- Mounts a decorative bow tie on the front of a rover's mast.
- Datum: the tie's centre, projected onto the mast's front face.
- Mast: flat, 35 mm wide. Two M3 screws come through it from behind, 25 mm apart and 4 mm above the datum, and stand 4 mm out of the face.
- Other screw heads, 5.6 mm across and 2.4 mm high, stand on that face 12.5 mm either side of the centreline, at 16.7 above and 21.4 below.
- The tie has a flat back, and its wings, 3 mm thick, lie over the two screws. In its middle is a recess 8.4 mm square and 2 mm deep. It is glued on and must sit upright.
- Load: the tie's few grams and a careless hand.
- Just one is wanted.

The two screws stand 4 mm out of the mast, more than the tie's 3 mm wings could take in, so this block goes between. It is 35 x 18 x 5 mm. The 5 mm covers the screws' ends, and at 9 mm above and below centre the block stays clear of the other screw heads.

The two screws need threads in plastic, so each 4 mm hole takes a heat-set M3 insert, 4 mm long. That matches the length of screw that stands out of the mast.

A key 8 mm square and 1.6 mm high enters the tie's recess. Being square, it keeps the tie within about 3° of upright, and the 0.4 mm of play leaves room for glue. Those 3° would show at the wings' tips, so the tie is levelled by eye and held until the glue sets. The block is PETG, printed solid on its mast face so that the inserts have full material around them.

The part in build123d (millimetres):

```python
"""Tie spacer. The origin is in the face that lies on the mast; z points forward, y up."""

from build123d import *

UP = (Align.CENTER, Align.CENTER, Align.MIN)
INSERT_D = 4
LEAD_IN = 0.4
MAST_W = 35
HOLE_SPAN = 25
HOLE_FIRST = 250.5
HOLE_PITCH = 12.7
TIE_ROW = 5
TIE_Z = 310
SPACER = (MAST_W, 18, 5)
TIE_KEY = (8, 8, 1.6)


def hole_row(k):
    return HOLE_FIRST + k * HOLE_PITCH


with BuildPart() as spacer:
    Box(*SPACER, align=UP)
    chamfer(spacer.edges().filter_by(Axis.Z), 1)
    with Locations((0, hole_row(TIE_ROW) - TIE_Z)):
        with GridLocations(HOLE_SPAN, 0, 2, 1):
            Hole(INSERT_D / 2)
    with Locations((0, 0, SPACER[2])):
        Box(*TIE_KEY, align=UP)
    chamfer(spacer.edges().group_by(Axis.Z)[-1], LEAD_IN)

result = spacer.part
```
